- The arm that turns a strong servo's output into push and pull on a rod.
- Output shaft: standard 25-tooth spline, 5.92 mm across, standing 4.3 mm out of the case, with an M3 thread in its end for a retaining screw.
- No play on the spline, even after many reversals. The owner must be able to take the arm off and set it over by a tooth.
- Rods are fixed with M3 screws, 24 or 29 mm from the axis.
- Peak torque is 6.67 N m: 278 N at the inner link, 230 N at the outer.
- It must not rub on the case's top as it swings.
- Outdoor use, dry and dusty. 3,000 a year.

A broached socket alone always keeps some play, so the hub is slit right through the socket and closed by two M2 screws, one on each side of the shaft. Once the retaining screw is out, loosening them frees the arm.

The slit is 1.1 mm wide and ends at x = 10 in a 2.6 mm hole, which spreads the stress there. The arm there is 7.6 wide less the hole, and 3 thick. The outer link bends it most, with 230 x 19 x 3.8 / 105 = 158 MPa. 7075-T6 yields at about 500. The hub, where the clamp screws' pockets cut deeper, has still to be tested.

The socket is 3.5 deep on a 4.3 spline, so the hub stays 0.8 above the case. The hub is 6 mm high to house the clamp screws. The arm is only 3, with full-height pads at the links for longer M3 threads.

It is milled from below and above, broached, drilled from both sides, slit and anodised. The socket is blind, and with teeth down to its floor it couldn't be broached cleanly to the full 3.5: the chips would have nowhere to break off. So a groove at its floor, 6.2 across and 0.5 high, is milled ahead of the broach. It comes within 0.36 of the clamp screws' pockets, which the hub's test must cover too. That leaves 3 mm of teeth, 22 of them beside the slit, which bear 6670 / (2.8 x 22 x 3 x 0.31) = 116 MPa at peak torque.

The model, in CadQuery:

```python
"""Horn."""

from math import cos, pi, sin
import cadquery as cq

EDGE_BREAK = 0.15
M2_D, M2_CLEAR = 2, 2.2
M3_D, M3_CLEAR = 3, 3.2
SPLINE_TEETH = 25
HORN_H, HORN_HUB_D, ARM_W, ARM_T, ARM_END_X, HORN_CHAMFER = 6, 12.6, 7.6, 3, 29.5, 0.3
TAIL_X, TAIL_W, TAIL_R, HORN_NECK_R, BLOCK_X, BLOCK_R = -7.5, 7.2, 0.8, 1.2, 7.6, 1.5
LINK_XS, PAD_W = (24, 29), 5.2
HORN_BORE_D, HORN_BORE_DEPTH, SLIT_W, SLIT_END_X, SLIT_END_D = 6.6, 1.5, 1.1, 10, 2.6
SOCKET_DEPTH, SOCKET = 3.5, (5.3, 6, 0.54, 0.12)  # takes the 25T spline
CHIP_GROOVE_D, CHIP_GROOVE_H = 6.2, 0.5  # at the socket's floor, milled ahead of the broach
CLAMP_X = 4.9
CLAMP_Z = 2.7
CLAMP_SEAT_Y = 2
CLAMP_POCKET_D = 4.2


def serration_points(root_d, tip_d, root_w, tip_w):
    """The corners of a straight-sided spline; one tooth points along x."""
    corners = [(root_d, -root_w), (tip_d, -tip_w), (tip_d, tip_w), (root_d, root_w)]
    turns = [(d / 2, 2 * pi * k / SPLINE_TEETH + w / d) for k in range(SPLINE_TEETH) for d, w in corners]
    return [(r * cos(a), r * sin(a)) for r, a in turns]


def oblong(x0, x1, r, z0, z1):
    """Round at both ends, about two places on the centre line."""
    return (
        cq.Workplane("XY", origin=((x0 + x1) / 2, 0, z0))
        .slot2D(x1 - x0 + 2 * r, 2 * r)
        .extrude(z1 - z0)
    )


def horn_layer(arm, z0, z1):
    """Hub and tail, joined to the arm."""
    hub_r = HORN_HUB_D / 2
    tail = cq.Workplane("XY", origin=(TAIL_X, 0, z0)).box(-TAIL_X, TAIL_W, z1 - z0, centered=(False, True, False))
    necks = cq.selectors.BoxSelector((TAIL_X + TAIL_R, -hub_r, z0), (hub_r, hub_r, z1))
    return (
        cq.Workplane("XY", origin=(0, 0, z0))
        .circle(hub_r)
        .extrude(z1 - z0)
        .union(tail)
        .union(arm)
        .edges("|Z")
        .edges(necks)
        .fillet(HORN_NECK_R)
        .edges("|Z")
        .edges("<X")
        .fillet(TAIL_R)
    )


def clamp_plane(side):
    """The seat of the arm's (1) or the tail's (-1) clamp screw, looking out of its pocket."""
    return cq.Plane((side * CLAMP_X, -side * CLAMP_SEAT_Y, CLAMP_Z), xDir=(1, 0, 0), normal=(0, -side, 0))


links = [(x, 0) for x in LINK_XS]
block_h = HORN_H - ARM_T

arm = oblong(0, ARM_END_X, ARM_W / 2, block_h, HORN_H)
block_arm = cq.Workplane("XY").box(BLOCK_X, ARM_W, block_h, centered=(False, True, False))
block = horn_layer(block_arm, 0, block_h).edges("|Z").edges(">X").fillet(BLOCK_R)
horn = (
    horn_layer(arm, block_h, HORN_H)
    .faces(">Z")
    .edges()
    .chamfer(HORN_CHAMFER)
    .union(block)
    .union(oblong(*LINK_XS, PAD_W / 2, 0, block_h))
    .faces("<Z")
    .edges()
    .chamfer(HORN_CHAMFER)
)
horn = (
    horn.faces(">Z")
    .workplane(origin=(0, 0, HORN_H))
    .pushPoints(links)
    .cskHole(M3_D, M3_D + 2 * EDGE_BREAK, 90)
)

# Seat of the retaining screw above, spline socket below
bore_mouth = cq.selectors.BoxSelector((-4, -4, HORN_H - 0.1), (4, 4, HORN_H + 0.1), boundingbox=True)
horn = (
    horn.faces(">Z")
    .workplane(origin=(0, 0, HORN_H))
    .cboreHole(M3_CLEAR, HORN_BORE_D, HORN_BORE_DEPTH)
    .edges(bore_mouth)
    .chamfer(HORN_CHAMFER)
)
socket = cq.Workplane("XY").polyline(serration_points(*SOCKET)).close().extrude(SOCKET_DEPTH)
chip_groove = (
    cq.Workplane("XY")
    .workplane(offset=SOCKET_DEPTH - CHIP_GROOVE_H)
    .circle(CHIP_GROOVE_D / 2)
    .extrude(CHIP_GROOVE_H)
)
horn = horn.cut(socket).cut(chip_groove)

# Slit, and a clamp screw across it on each side of the spline
slit_end = cq.Workplane("XY", origin=(SLIT_END_X, 0, 0)).circle(SLIT_END_D / 2).extrude(HORN_H)
slit = cq.Workplane("XY", origin=(TAIL_X, 0, 0)).box(SLIT_END_X - TAIL_X, SLIT_W, HORN_H, centered=(False, True, False))
horn = horn.cut(slit_end).cut(slit)
for side in (-1, 1):
    for d, reach in ((CLAMP_POCKET_D, HORN_HUB_D / 2), (M2_CLEAR, -CLAMP_SEAT_Y), (M2_D, -HORN_HUB_D)):
        horn = horn.cut(cq.Workplane(clamp_plane(side)).circle(d / 2).extrude(reach))

result = horn
```
